- Job: the lower half of the clamp that holds a drone's arm at the edge of its hub. The arm must be removable without opening the hub.
- Datum: top face of the lower hub plate, at the middle of the clamp.
- Arm: 31.75 mm outside diameter. Its axis passes 26.0 mm above the datum and rises outward at 8 degrees.
- Lower plate: 3.4 mm holes at 14 mm to either side of the arm's line, and one on the line.
- Arm underside: a 3.5 mm hole above that middle hole, for setting the arm's rotation.
- Upper plate: 45 mm above the lower one, with key holes at 20.5 mm to either side. An upper clamp half hangs from it.
- Load: 650 N upward in flight, 1,300 N downward on a hard landing.
- Quantity: 80 a year. Salt air.

Plate and arm meet at 8 degrees. I put that angle in the seat, so the plate stays flat and the base sits square. The piece is milled from 6061 flat bar in two set-ups, then tumbled and anodised.

It is 8 mm thick along the arm. On the landing load the seat sees only 1,300 / (8 x 31.75) = 5 MPa. The base is 34 mm wide; the top 10 mm widens to 49 mm as two ears, tapped M3 right through at 20.5 mm, under the key holes. The top stops 0.75 mm short of the arm's axis, so that the clamp closes on the arm before the halves meet.

Two blind M3 threads in the base, 7.5 mm deep, take the plate screws. A third M3 thread runs through under the arm. Its screw enters the arm's hole and sets the rotation. The arm slides out once this screw is backed out from below and the arm's clamp screws are slackened through the key holes.

The part in CadQuery (millimetres):

```python
"""Outer saddle."""

import math
import cadquery as cq


def tan(angle):
    return math.tan(math.radians(angle))


M3_CLEAR = 3.4
DOWEL_SEAT = 2.98
HUB_GAP = 45
DIHEDRAL = 8
SLEEVE_D = 31.75
ROOT_SPAN = 25
CLAMP_T, CLAMP_CORNER, CLAMP_EAR, CLAMP_THREAD, CLAMP_DRILLED = 8, 2, 10, 7.5, 8.3
ROOT_CLAMP_W, ROOT_BACK, ROOT_PINCH, ROOT_BOLT, ROOT_SPLIT = 49, 34, 20.5, 14, 0.75
ROOT_LOW = HUB_GAP / 2 - ROOT_SPAN * tan(DIHEDRAL)
ROOT_HIGH = HUB_GAP - ROOT_LOW


def clamp_half(width, back, pinch, bolt, seat_z, seat_d, split, slope, saddle, pinned):
    """Half of a tube clamp on its back, which is tapped M3 for the plate. The seat runs along x and rises by slope. A saddle's ears are tapped M3, a cap's drilled clear.
    pinned: "dowel" reams a seat for a pin under the tube, "screw" taps M3 there."""
    height = seat_z - split
    under_ears = (
        cq.Workplane("XY")
        .pushPoints([(0, s * (back + width) / 2) for s in (-1, 1)])
        .box(CLAMP_T, width, height - CLAMP_EAR, centered=(True, True, False))
    )
    seat = (
        cq.Workplane("XY")
        .cylinder(3 * CLAMP_T, seat_d / 2)
        .rotate((0, 0, 0), (0, 1, 0), 90 - slope)
        .translate((0, 0, seat_z))
    )
    half = (
        cq.Workplane("XY")
        .rect(CLAMP_T, width)
        .extrude(height)
        .edges("|Z")
        .fillet(CLAMP_CORNER)
        .cut(under_ears)
        .cut(seat)
        .pushPoints([(0, -pinch), (0, pinch)])
        .circle(1.5 if saddle else M3_CLEAR / 2)
        .cutBlind(height)
        .pushPoints([(0, -bolt), (0, bolt)])
        .circle(1.5)
        .cutBlind(CLAMP_THREAD)
        .pushPoints([(0, -bolt), (0, bolt)])
        .circle(1.25)
        .cutBlind(CLAMP_DRILLED)
    )
    if pinned:
        half = (
            half.pushPoints([(0, 0)])
            .circle(DOWEL_SEAT / 2 if pinned == "dowel" else 1.5)
            .cutBlind(height)
        )
    return half


ROOT_CLAMP = dict(width=ROOT_CLAMP_W, back=ROOT_BACK, pinch=ROOT_PINCH, bolt=ROOT_BOLT, seat_d=SLEEVE_D, split=ROOT_SPLIT, slope=DIHEDRAL)
OUTER_SADDLE = dict(ROOT_CLAMP, seat_z=ROOT_HIGH, saddle=True, pinned="screw")


result = clamp_half(**OUTER_SADDLE)
```
